Design the loose half of a clamp that grips the ends of hanging cable loops on a robot's lift, which travels 340 mm. The fixed half has a split face 37 mm wide and 14 mm high, with half of a 16.5 mm bore in its middle. Measured from the cable's axis in that face, two M3 screws pass at 14.5 mm to either side, square to the face.

At two places the clamp grips a 17 mm cable, with a soft 6 mm vacuum hose running along its outer side that must not be squeezed. At the other two it grips a rubber bush, 17.5 mm outside. A cover stands 24.5 mm in front of the split face and a wall 26.5 mm to one side of the axis. Allow 10 N along the cable, in clean-room air. One design should serve all four places, so 600 are needed a year.

I mill the clamp from acetal plate, which is kind to cable jackets and needs no coating. 600 a year don't justify a mould. The whole outline is one profile cut through 14 mm, and the two 3.4 mm screw holes are drilled from the side in a jig.

The half bore of 16.5 mm squeezes the 17 mm cable by 0.5 mm and the bush by 1 mm. Outside it, a notch 6.2 mm wide holds the hose with its centre 11.6 mm from the cable's, so the hose lies beside the cable with play.

The cap is 14 mm thick, and the notch would break through it at 14.7 mm. A round boss of 17 mm therefore swells the middle to 20.1 mm and leaves 5.4 mm of wall over the hose. Its 3.2 mm blends let a 6 mm cutter round and end clear of the screw heads.

The part in CadQuery (millimetres):

```python
"""Cable clamp."""

import cadquery as cq

SIDES = (1, -1)
CLEARANCE = {2: 2.4, 2.5: 2.9, 3: 3.4, 4: 4.5, 5: 5.5, 6: 6.6, 8: 9}
POWER_CABLE_D = 17
SUPPLY_HOSE_D = 6
CLAMP_W, CLAMP_H, CLAMP_BORE, CLAMP_CAP, CLAMP_SCREW = 37, 14, POWER_CABLE_D - 0.5, 14, 14.5  # it squeezes the power cable's jacket
HOSE_NOTCH, HOSE_BOSS_D, HOSE_BOSS_BLEND = SUPPLY_HOSE_D + 0.2, 17, 3.2  # the hose lies beside the cable, unsqueezed
HOSE_NOTCH_X = (POWER_CABLE_D + HOSE_NOTCH) / 2


def make_cable_clamp():
    plan = cq.Workplane("XY", origin=(0, 0, -CLAMP_H / 2))
    boss = plan.moveTo(HOSE_NOTCH_X, 0).circle(HOSE_BOSS_D / 2).extrude(CLAMP_H)
    cable = plan.circle(CLAMP_BORE / 2).extrude(CLAMP_H)
    hose = plan.slot2D(2 * HOSE_NOTCH_X + HOSE_NOTCH, HOSE_NOTCH).extrude(CLAMP_H)
    screws = (
        cq.Workplane("YZ")
        .pushPoints([(s * CLAMP_SCREW, 0) for s in SIDES])
        .circle(CLEARANCE[3] / 2)
        .extrude(CLAMP_CAP)
    )

    # The inside corners where the boss meets the cap
    inside_corners = cq.selectors.BoxSelector(
        (CLAMP_CAP - 1, -CLAMP_W / 2 + 1, -CLAMP_H),
        (CLAMP_CAP + 1, CLAMP_W / 2 - 1, CLAMP_H),
    )
    return (
        cq.Workplane("XY")
        .box(CLAMP_CAP, CLAMP_W, CLAMP_H, centered=(False, True, True))
        .union(boss)
        .edges("|Z")
        .edges(inside_corners)
        .fillet(HOSE_BOSS_BLEND)
        .cut(cable)
        .cut(hose)
        .cut(screws)
    )


result = make_cable_clamp()
```
